- Closes the finger slot in the funnel of a dog ball launcher, so that fingers and saliva stay out of the works.
- All heights from the floor; x, y from the body's centre; +y is the rear; mm.
- Funnel above: slot 66 x 20, centred at y 54, with a collar hanging round it. On the middle line its underside is at z 211 for y 38 and z 230 for y 74; from y 75 on, its edge and the ledge under it hang down to z 225. Two bosses for 2.9 mm tapping screws end at z 215, at (±43, 50.5).
- Fingers reach down to about z 195 and hook the slot's rear edge, at y 64. The funnel takes the pull, not this part.
- Towers of the housing stand beyond x ±51.
- Saliva must run off into a gutter: 13 wide, 16 long, centred at y 47, top at z 186.
- Quantity: 50,000 a year.

The cup carries almost no load, so it is a plain ABS moulding with a 1.8 mm wall. Inside it measures 75 x 36 mm at the top and the edge of its floor is at z 194. It is centred at y 57, behind the slot's centre, which leaves about 10 mm behind the slot's rear edge for the fingertips.

The funnel slopes, so the rim is stepped: z 209 at the front, 215 beside the screws and 220 at the rear. It surrounds the collar, and drips from the slot fall inside.

Two ears, 2 mm thick, lie against the funnel's bosses and have 3.3 mm holes for screws.

A spout at y 47 drains the floor. Its bore narrows from 5.3 to 5 mm, and it ends at z 183, 3 mm below the gutter's top, so drops cannot miss. On a level floor a shallow puddle of saliva would stay, and on one that only tilts forward it would stay in front of the spout, which stands 7 mm behind the front wall. So the floor falls to the spout from all sides, by 3° from the rear corners and more elsewhere: it drops 2 mm, to z 192 at the spout. The underside follows, which keeps the wall at 1.8 mm, or 1.5 mm on the short, steep slope in front of the spout, and it still clears the gutter by 4 mm. Walls slope by 1.5° and the inner floor edge is rounded by 3 mm, which helps both the mould and cleaning.

The model, in CadQuery:

```python
"""Handle cup."""

from math import radians, tan
import cadquery as cq

THIN = 1.8  # wall
DRAFT = 1  # degrees
CLEAR = 3.3
SLOT_R = 6
CUP_Y, CUP_W, CUP_L, CUP_FLOOR, CUP_SEAT = 57, 74, 35, 194, 215
CUP_TOP = [(40, 209), (45.5, CUP_SEAT), (56, CUP_SEAT), (66, 220), (80, 220)]  # y and height
SPOUT_Y, SPOUT_D, SPOUT_Z = 47, 5, 183  # the cup drains into the gutter
CUP_FALL = 2  # from the floor's edge to the spout: 3 degrees from the rear corners
CUP_SCREWS = [(-43, 50.5), (43, 50.5)]
SEAT_T = 2


def post(d, z0, z1, y):
    """A round boss or hole, d across at z0, that narrows toward z1."""
    long = abs(z1 - z0)
    cone = cq.Solid.makeCone(
        d / 2, d / 2 - long * tan(radians(DRAFT)), long, cq.Vector(0, y, z0), cq.Vector(0, 0, z1 - z0)
    )
    return cq.Workplane(obj=cone)


def rounded(w, h, r, y, z):
    """A rectangle with rounded corners, centred on y at height z."""
    return cq.Sketch().rect(w, h).vertices().fillet(r).reset().moved(cq.Location((0, y, z)))


def slab(w, h, z0, z1, r, y, draft=DRAFT):
    """A block or pocket, w by h at z0 with corners of radius r, that narrows toward z1."""
    less = abs(z1 - z0) * tan(radians(draft))
    return (
        cq.Workplane("XY")
        .placeSketch(rounded(w, h, r, y, z0), rounded(w - 2 * less, h - 2 * less, r - less, y, z1))
        .loft(ruled=True)
    )


def floor_fall(z):
    """The fall from the floor's rounded edge, at z, to within the spout's bore."""
    return (
        cq.Workplane("XY")
        .placeSketch(
            rounded(CUP_W - 6.6, CUP_L - 6.6, SLOT_R - 1.8, CUP_Y, z),
            rounded(4, 2, 0.5, SPOUT_Y, z - CUP_FALL),
        )
        .loft(ruled=True)
    )


def cup_room():
    return (
        slab(CUP_W + 1, CUP_L + 1, 224, CUP_FLOOR, SLOT_R + 2, CUP_Y, 1.5)
        .faces("<Z").edges().fillet(3)
        .union(floor_fall(CUP_FLOOR))
        .union(post(SPOUT_D + 0.4, CUP_FLOOR, SPOUT_Z, SPOUT_Y))
    )


def above_cup():
    return (
        cq.Workplane("YZ")
        .polyline([(0, CUP_TOP[0][1]), *CUP_TOP, (110, CUP_TOP[-1][1]), (110, 260), (0, 260)])
        .close()
        .extrude(90, both=True)
    )


def make_handle_cup():
    screws = (
        cq.Workplane("XY", origin=(0, 0, CUP_SEAT - SEAT_T))
        .pushPoints(CUP_SCREWS)
        .circle(CLEAR / 2)
        .extrude(SEAT_T)
    )
    return (
        slab(CUP_W + 1 + 2 * THIN, CUP_L + 1 + 2 * THIN, 224, CUP_FLOOR - THIN, SLOT_R + 2 + THIN, CUP_Y, 1.5)
        .faces("<Z").edges().fillet(3 + THIN)
        .union(floor_fall(CUP_FLOOR - THIN))  # the underside follows the floor
        # ears
        .union(slab(2 * CUP_SCREWS[1][0] + 9, 9, CUP_SEAT, CUP_SEAT - SEAT_T, 4, CUP_SCREWS[0][1]))
        # spout
        .union(post(SPOUT_D + 3.2, CUP_FLOOR - 1, SPOUT_Z, SPOUT_Y))
        .cut(cup_room())
        .cut(above_cup())
        .cut(screws)
    )


result = make_handle_cup()
```
